- Locks a sliding tape magazine in its rack unit and lets go when a rod is moved.
- Datum: its pivot, a 4.2 mm post standing 2 mm out of the side wall, closed by a screw head 6 mm across and 0.8 mm high. y points into the unit, z up.
- The magazine carries a peg 4 mm high, centred at z -7.5. When home, its front face is at y -31.4, square to the line to the pivot. The peg arrives from -y and must latch by itself.
- The rod has an upright loop, 4 mm clear, around y 0 at z 21.5. It moves 4 mm toward +y to release; a spring returns it.
- Between the wall and the magazine's screw heads there is 3.6 mm.
- Holds a 150 N pull. On one side it also stops a full 5.2 kg magazine drawn out at up to 0.5 m/s, with its first column of tapes outside as a mail slot. There the hook catches a second peg, at the same height, 18 mm long and 240 mm farther in, which comes from +y and passes under the pivot.
- Two per library, one of them fitted upside down: 6,000 a year.

The blow of a full magazine rules out plastic in 3.6 mm of room. The shape is one outline with a stepped bore, which suits pressing and sintering in steel; at 6,000 a year the press tool replaces machining. The pawl is 2.9 mm thick. The screw's head sinks into a 1.2 mm recess.

The hook's face is square to the line to the pivot, so a pull neither opens nor closes it. It overlaps the peg by 4 mm. The rod's 4 mm at a 21.5 mm arm lifts the hook, at 32 mm, by 6 mm. A 45° nose lets the arriving peg raise the pawl. The tail ends in a 3.8 mm round head that can turn in the loop.

The weakest section runs from the throat to the back, 9.7 x 2.9 mm. At 150 N it carries 1,310 N mm and the direct pull, about 34 MPa nominal. The throat has a 1.5 mm radius to limit the peak. I estimate 330 MPa there in the 0.5 m/s stop, close to the 380 MPa yield, so this needs a test.

The model, in OpenSCAD:

```openscad
// Pawl. About its pivot in y and z; x counts from the unit's centre line, with the
// wall's inner face at 221. It lies between magazine and wall. The hook lies toward -y,
// and stops a full magazine at the mail slot; the tail's head stands in the release
// rod's loop.

$fn = 96;
eps = 0.01;

SIDE = 222;
T = 1;
INNER = SIDE - T;
PEG_DROP = 24;
PAWL_X = [INNER - 3.1, INNER - 0.2];
PAWL_ARM = 32;
PAWL_DROP = 16.5;
PAWL_TAIL = 21.5;
PAWL_NOSE = 12;
PAWL_CREST = 8;
PAWL_THROAT_R = 1.5;
PAWL_BORE = 4.35;
PAWL_RECESS = 6.4;
ROD_D = 2;

PAWL_SEAT = SIDE - 2.9;
ROD_LOOP = [6, 10.5];

hook = -PAWL_ARM;
low = PAWL_DROP - PEG_DROP - 2;
lean = (PEG_DROP - PAWL_DROP) / PAWL_ARM;
nose = hook - PAWL_NOSE;
throat = [hook - 4 * lean, low + 6];
thickness = PAWL_X[1] - PAWL_X[0];

module arm() {
    // the throat is the only inner corner
    offset(r = -PAWL_THROAT_R)
        offset(delta = PAWL_THROAT_R)
            polygon([
                [0, 3],
                [hook, PAWL_CREST],
                [nose, 1.5],
                [nose, low + 6.5],
                [nose + 6.5, low],
                [hook + 2 * lean, low],
                throat,
                [0, -4]
            ]);
}

module tail() {
    polygon([
        [2.6, 0],
        [1.2, PAWL_DROP],
        [1.2, PAWL_TAIL],
        [-1.2, PAWL_TAIL],
        [-1.2, PAWL_DROP],
        [-2.6, 0]
    ]);
}

module head() {
    translate([0, PAWL_TAIL])
        circle(d = ROD_LOOP[0] - ROD_D - 0.2);
}

module pivot() {
    circle(d = 9.6);
}

module pawl() {
    translate([PAWL_X[0], 0, 0])
        rotate([90, 0, 90])
            difference() {
                linear_extrude(height = thickness)
                    union() {
                        arm();
                        tail();
                        head();
                        pivot();
                    }
                translate([0, 0, -eps]) {
                    cylinder(d = PAWL_BORE, h = thickness + 2 * eps);
                    cylinder(d = PAWL_RECESS, h = PAWL_SEAT - PAWL_X[0] + eps);
                }
            }
}

pawl();
```
